Two braces tie a transformer's upper clamps together across the core, and live bars run along them. Take x from the brace's centre line, y backward from the core's middle, and z from the clamps' top edges, on which the brace lies.

- Clamps: 4.76 mm steel, inner faces at y ±97. The front joint is permanent. At the back, an M8 x 16 bolt comes up through a lug at x 0, y 117.8; lug and washers use 8.4 mm of its length.
- Bar guide: 40 mm wide, 14 mm high, 200 mm long, its two long lower edges chamfered 6 mm, to be held from both sides. Up to two bars, 4.76 mm thick, stand on edge at x ±11, from z 10.8 to 24.8, and run out at both ends.
- A live nut's nearest corner is at x 30.8, y -140.2, level with the brace.

Keep 5.5 mm from live metal. In a short circuit the bars part with at most 2e-7 × 11,900² × 0.2 / 0.022 = 260 N. Make 1,200 a year.

The brace has to tie two clamps and hold a bar guide, so I make it a channel, open upward. It is 4.76 mm S235, laser-cut and bent, welded to the front clamp and zinc-plated with it.

At 50 mm wide outside, it has 40.5 mm between its walls, which hold the 40 mm guide. If one wall took the whole 260 N at the bars' mid-height, 13 mm above the floor, it would see 260 × 13 / (200 × 4.76² / 6) = 4.5 MPa. The walls are 25 mm high, level with the bars' tops.

The back bolt screws into a tapped M8 hole in the floor. A nut inside would stand only 1 to 2 mm from the bars. The bolt's tip rises only 2.9 mm above the floor and stays 5.6 mm from them, which just meets the limit.

The length is 270 mm. It reaches past the back bolt, and at the front it ends 7.8 mm from the live nut.

The model, in OpenSCAD:

```openscad
// Top brace. Here x runs backward along the brace (the brief's y), y runs across it,
// and z is up from the clamps' top edges.

$fn = 96;

PLATE = 4.76;       // thickness, the stock size next to 5
PLATE_BEND = 6;     // inside radius
STACK = 186;
PAD_T = 4;
CLAMP_IN = STACK / 2 + PAD_T;
CLAMP_OUT = CLAMP_IN + PLATE;
BRACE_L = 270;
BRACE_W = 50;
BRACE_H = 25;
LUG_HOLE_AT = 16;
LUG_Y = CLAMP_OUT + LUG_HOLE_AT;
BRACE_HOLE = 8;     // tapped M8: the bolt comes from below, clear of the primary bars

eps = 0.01;

// U-shaped area with both bottom corners rounded about the bend centres
module trough(radius, top) {
    bend_z = PLATE + PLATE_BEND;
    bend_y = BRACE_W / 2 - bend_z;
    hull() {
        for (side = [-1, 1])
            translate([side * bend_y, bend_z])
                circle(r = radius);
        translate([-bend_y - radius, bend_z])
            square([2 * (bend_y + radius), top - bend_z]);
    }
}

module strip() {
    rotate([90, 0, 90])
        linear_extrude(height = BRACE_L, center = true)
            difference() {
                trough(PLATE_BEND + PLATE, BRACE_H);
                trough(PLATE_BEND, BRACE_H + eps);
            }
}

difference() {
    strip();
    translate([LUG_Y, 0, -eps])
        cylinder(d = BRACE_HOLE, h = PLATE + 2 * eps);
}
```
